To lock a punch tool's length setting, a slide under its 71 mm head must engage a notched wheel and let go when a thumb pushes it in by 2 mm. An 18.3 mm stem stands on the axis, through the slide's plane. The wheel is 30 mm across and 3.8 mm thick, and starts 0.2 mm below the head's underside; its notches are 2.1 mm wide and run in to radius 12.75 mm. Above the underside there is room for 3.2 mm of height inside radius 25, and for 6.7 mm outside it. A spring of 5 to 8 N pushes the slide towards the thumb. Someone may turn the locked unit with 15 Nm. The button must still stand proud when pushed home. One per tool, 1,000 a year.

Pushing a button on one side has to free a tooth, so I put the tooth on the far side of the axis, where the push moves it outward. The slide is a 3 mm plate with an eye around the stem, milled from 42CrMo4 and hardened.

The eye is 19 mm wide and long enough for the 2 mm of travel; at rest its edge bears on the stem, which sets the tooth's depth. The tooth reaches in to radius 13.5, 1.5 mm into the wheel, so it is free after 1.5 mm of push.

The tooth is 1.9 mm wide, 4 mm long and 3 mm deep. At 15 Nm it takes about 1,050 N, and bending at its root comes to roughly 700 MPa, hence the hardening.

The thumb piece is 12 mm wide and thickens to 6.5 mm beyond radius 31. It ends at radius 38, 2.5 mm proud of the head, and 0.5 mm proud when pushed home.

CAD program (OpenSCAD, mm):

```openscad
// Latch.

$fn = 192;

PLAY = 0.2;
EDGE = 0.5;
HEAD_D = 71;
STEM_D = 18.5;
CLICK_W = 2.1;
LATCH_W = 24;
LATCH_T = 3;
LATCH_TAIL = 18;
LATCH_FRONT = 15.5;
LATCH_FILLET = 6;
LATCH_TRAVEL = 2;
THUMB_W = 12;
THUMB_H = 6.5;
THUMB_R = 31;
THUMB_TIP_R = HEAD_D / 2 + LATCH_TRAVEL + EDGE;  // pushed home, the button still stands proud of the head
TOOTH_W = CLICK_W - PLAY;
TOOTH_L = 4;
TOOTH_H = 3;
TOOTH_CORNER = 0.3;
TOOTH_R = 13.5;
EYE_W = 19;
EYE_AT = (EYE_W - STEM_D + PLAY) / 2;  // at rest the eye bears on the stem
EPS = 0.01;

// A round-ended slot along x, from centre to centre.
module slot(start, end, width) {
    hull()
        for (x = [start, end])
            translate([x, 0]) circle(d = width);
}

// The outline of the plate and its thumb piece; latch() cuts the eye.
module latch_outline() {
    offset(r = -LATCH_FILLET) offset(delta = LATCH_FILLET) {
        slot(LATCH_W / 2 - LATCH_TAIL, LATCH_FRONT - LATCH_W / 2, LATCH_W);
        translate([0, -THUMB_W / 2]) square([THUMB_TIP_R + 1, THUMB_W]);
    }
}

module latch() {
    difference() {
        linear_extrude(THUMB_H)
            difference() {
                intersection() {
                    latch_outline();
                    circle(THUMB_TIP_R);
                }
                slot(EYE_AT, LATCH_TRAVEL, EYE_W);
            }
        translate([-THUMB_R, -HEAD_D / 2, LATCH_T])
            cube([2 * THUMB_R, HEAD_D, THUMB_H]);
    }
    translate([-TOOTH_R - TOOTH_L / 2, 0, -TOOTH_H])
        linear_extrude(TOOTH_H + EPS)
            offset(r = TOOTH_CORNER) offset(delta = -TOOTH_CORNER)
                square([TOOTH_L, TOOTH_W], center = true);
}

latch();
```
